- A hand bar bender needs something flat round its hinge for the lever to lie and slide on, and to carry the stops that end its swing.
- Datum: the hinge axis, x along the head's fixed leg. That leg is 50 mm wide and 8 mm thick, and this part joins its two edges permanently, flush above and below.
- Stops: they fit 11 mm holes on a 92.5 mm radius, needed from 52° to 308° and no more than 17° apart. One stop can push with 6.6 kN.
- Mounting: two countersunk M10 screws at (75.8, +53.1) and (75.8, -53.1) mm, with 22.4 mm heads that must lie below the surface.
- The lever's underside sweeps the whole top face.
- Painted, indoor use; 2,000 a year.

Flush with an 8 mm leg means 8 mm plate, here S355, laser cut with all its holes. Only the two countersinks need a second operation. The ring is welded to the leg from both sides, dressed flush and powder coated.

Seventeen holes at 16° cover the arc. A 30 mm wide band leaves 9.5 mm of metal on either side of each hole.

That band is too narrow at the screws: a 23 mm countersink would leave 3.5 mm beside it. The ring therefore widens inward to a straight edge at x = 55, which leaves more than 9 mm on the inner side; the outer side keeps its 3.5 mm. It also lengthens each weld along the leg from about 31 to 49 mm. Corners of 20 mm radius blend the edge into the band.

The 23 mm mouth sinks the 22.4 mm heads by 0.3 mm. The slot is 50.3 mm wide, so the ring drops over the leg with 0.15 mm a side.

The part in CadQuery (millimetres):

```python
"""Ring."""

import math

import cadquery as cq

STRAP_W = 50
STRAP_T = 8
YOKE_L = 215
BOLT_HOLE = 11
RING_R, RING_W, SCREW_ANGLE = 92.5, 30, 35
GUSSET_X, GUSSET_R = 55, 20  # the ring widens inward round its countersinks
WELD_GAP = 0.15  # lets the ring drop over the leg
STOP_ANGLES = [52 + k * 16 for k in range(17)]
CSK_SEAT = 23  # sinks the ISO 10642 M10 heads under the lever's path


def polar(length, angle):
    return length * math.cos(math.radians(angle)), length * math.sin(math.radians(angle))


RING_SCREWS = [polar(RING_R, side * SCREW_ANGLE) for side in (-1, 1)]


def ring_plan():
    """An open ring whose wide ends are welded to the edges of the head's fixed leg."""
    inner_r = RING_R - RING_W / 2
    gusset_y = math.sqrt(inner_r**2 - GUSSET_X**2)
    opening = (
        cq.Workplane("XY")
        .moveTo(GUSSET_X, -gusset_y)
        .threePointArc((-inner_r, 0), (GUSSET_X, gusset_y))
        .close()
        .extrude(STRAP_T)
        .edges("|Z")
        .fillet(GUSSET_R)
    )
    leg = cq.Workplane("XY").box(
        YOKE_L, STRAP_W + 2 * WELD_GAP, STRAP_T, centered=(False, True, False)
    )
    return (
        cq.Workplane("XY")
        .circle(RING_R + RING_W / 2)
        .extrude(STRAP_T)
        .cut(opening)
        .cut(leg)
        .faces(">Z")
        .workplane(origin=(0, 0, STRAP_T))
        .pushPoints([polar(RING_R, angle) for angle in STOP_ANGLES])
        .hole(BOLT_HOLE)
    )


ring = (
    ring_plan()
    .faces(">Z")
    .workplane(origin=(0, 0, STRAP_T))
    .pushPoints(RING_SCREWS)
    .cskHole(BOLT_HOLE, CSK_SEAT, 90)
)

result = ring
```
